A column on a mobile patient trainer needs propping from the front, and this part does it. Take the top of the floor rail as height 0 and the column's centre as length 0. The rail is 50 wide and flat, and the prop stands on it centred at 253. The column's front face, also 50 wide, is at 123. A bolted plate covers that face from height 390 upward, so the prop must meet the column below it. A patient sitting at the rear bends each column backward with 320 N m. The trainer is used indoors and needs 600 of these a year.

A straight diagonal would meet the rail at a slant. I bend the tube once instead: it rises square from the rail, turns at 238 mm with a 50 mm radius, and climbs to the column at 29 degrees from level. Its axis meets the face at height 310 and its upper edge at about 327, which leaves 63 mm below the bolted plate.

The section is 40 x 30 x 2 tube in S235. Its 40 mm width leaves 5 mm on either side of the rail and the column for a fillet weld. Suppose the brace took the whole 320 N m at its foot: with a section modulus of about 2340 mm3 that is 137 MPa, below the 235 yield. The column shares the load, so the real figure is lower. The upper end is cut upright, to stand flat against the column.

CAD program (CadQuery, mm):

```python
"""Brace. Heights count from the floor, 130 below the top of the rail; x runs forward from the column's centre."""

from math import cos, radians, sin, tan
import cadquery as cq

BRACE_TUBE = (40, 30, 2)
BASE_TOP = 130
COLUMN_X = 123
BRACE_X, BRACE_KNEE, BRACE_SLOPE, BRACE_R = 253, 368, 29, 50


def ahead(start, length, angle):
    """The point at that distance and angle from start, in the side view."""
    return start[0] + length * cos(radians(angle)), start[1] + length * sin(radians(angle))


def bar(width, height, corner, path):
    """A solid rounded bar along the path; its width lies square to the side view."""
    section = cq.Sketch().rect(height, width).vertices().fillet(corner)
    return cq.Workplane("XY", origin=(BRACE_X, 0, BASE_TOP)).placeSketch(section).sweep(path)


knee = (BRACE_X, BRACE_KNEE)
bend = BRACE_R * tan(radians(90 - BRACE_SLOPE) / 2)  # from the knee to either end of the bend

brace_line = (
    cq.Workplane("XZ")
    .moveTo(BRACE_X, BASE_TOP)
    .lineTo(BRACE_X, BRACE_KNEE - bend)
    .tangentArcPoint(ahead(knee, bend, 180 - BRACE_SLOPE), relative=False)
    .lineTo(*ahead(knee, 162, 180 - BRACE_SLOPE))
    .wire()
)

width, height, wall = BRACE_TUBE
brace = bar(width, height, 2 * wall, brace_line).cut(
    bar(width - 2 * wall, height - 2 * wall, wall, brace_line)
)

# trim the upper end flush with the column's face
behind = cq.Workplane("YZ", origin=(COLUMN_X, 0, BRACE_KNEE)).rect(100, 300).extrude(-50)
brace = brace.cut(behind)

result = brace
```
